Six walls close the gaps between the arm brackets of a drone's hub, to keep spray off the wiring: 600 a year.

Each stands between two plates, 3 mm thick with inner faces 88 mm apart. Its outer face is 310 mm from the hub's centre at the foot and leans inward by 4 degrees, parallel to the canopy's skirt. Each plate has two slots for it, 22 x 3 mm, centred 50 mm to either side of the wall's middle. The arms lie 22.5 degrees to either side, and the brackets' flanks are 33 mm from the arms' centre lines.

At five places the canopy is held by one M4 screw at the wall's middle, 42 mm up, with the skirt 16 mm off the wall. At the nose, three thin leads pass through instead, 42 mm up, at the middle and 36 mm to either side. The wall carries no flight loads.

With no flight load to bear, the wall can be a flat piece held only by its neighbours. I laser it from 2 mm 5052-H32, which is thick enough for a clinched standoff, then tumble and anodise it.

Two tabs, 20 mm wide, stand out 2.5 mm at top and bottom. They drop into the slots, and the plates trap the wall without a screw. It narrows from 183 mm at the foot to 178 at the top, since the lean brings it closer to the centre, where the brackets converge; 0.3 mm of play stays at each side. The height leaves 0.1 mm under the upper plate.

Three holes of 7.1 mm sit 42 mm up, at the middle and 36 mm to either side. This size takes either an M4 standoff or a small grommet, so one part serves all six places. On five of them the outer two holes stay open, sheltered behind the canopy's skirt.

CAD program (FreeCAD, mm):

```python
"""Skirt wall, drawn lying flat. The origin is the middle of the outer face's foot: x along the wall, y up it, z away from the hub."""

import FreeCAD as App
import Part
from FreeCAD import Vector
from math import cos, radians, sin, tan

FIRST_ARM = 22.5
STANDOFF_D = {3: 4.2, 4: 7.1}  # holes for self-clinching standoffs
PLATE_T, HUB_LOW, HUB_HIGH = 3, 900, 988
WALL_T, WALL_FLAT, WALL_LEAN, WALL_TAB, WALL_TABS_X = 2, 310, 4, 20, (-50, 50)
WALL_SCREW_UP = 42
CHEEK_OUT = 33
SPOT_X = 36


def slope(angle):
    return tan(radians(angle))


SKIRT_WALL_HOLES = [(x, WALL_SCREW_UP) for x in (-SPOT_X, 0, SPOT_X)]
WALL_HIGH = (HUB_HIGH - HUB_LOW) / cos(radians(WALL_LEAN))


def half(up):
    flat = WALL_FLAT - WALL_T - up * sin(radians(WALL_LEAN))
    return flat * slope(FIRST_ARM) - CHEEK_OUT / cos(radians(FIRST_ARM)) - 0.3


top = WALL_HIGH - 0.1
foot = WALL_T * slope(WALL_LEAN)
points = [(-half(0), foot), (half(0), foot), (half(top), top), (-half(top), top)]
outline = Part.makePolygon([Vector(x, y, -WALL_T) for x, y in [*points, points[0]]])
wall = Part.Face(outline).extrude(Vector(0, 0, WALL_T))

tab_high = top + 2 * PLATE_T - 1
tabs = [
    Part.makeBox(WALL_TAB, tab_high, WALL_T, Vector(x - WALL_TAB / 2, (top - tab_high) / 2, -WALL_T))
    for x in WALL_TABS_X
]
wall = wall.multiFuse(tabs).removeSplitter()

for x, y in SKIRT_WALL_HOLES:
    wall = wall.cut(Part.makeCylinder(STANDOFF_D[4] / 2, WALL_T, Vector(x, y, -WALL_T)))

result = wall
Part.show(result)
```
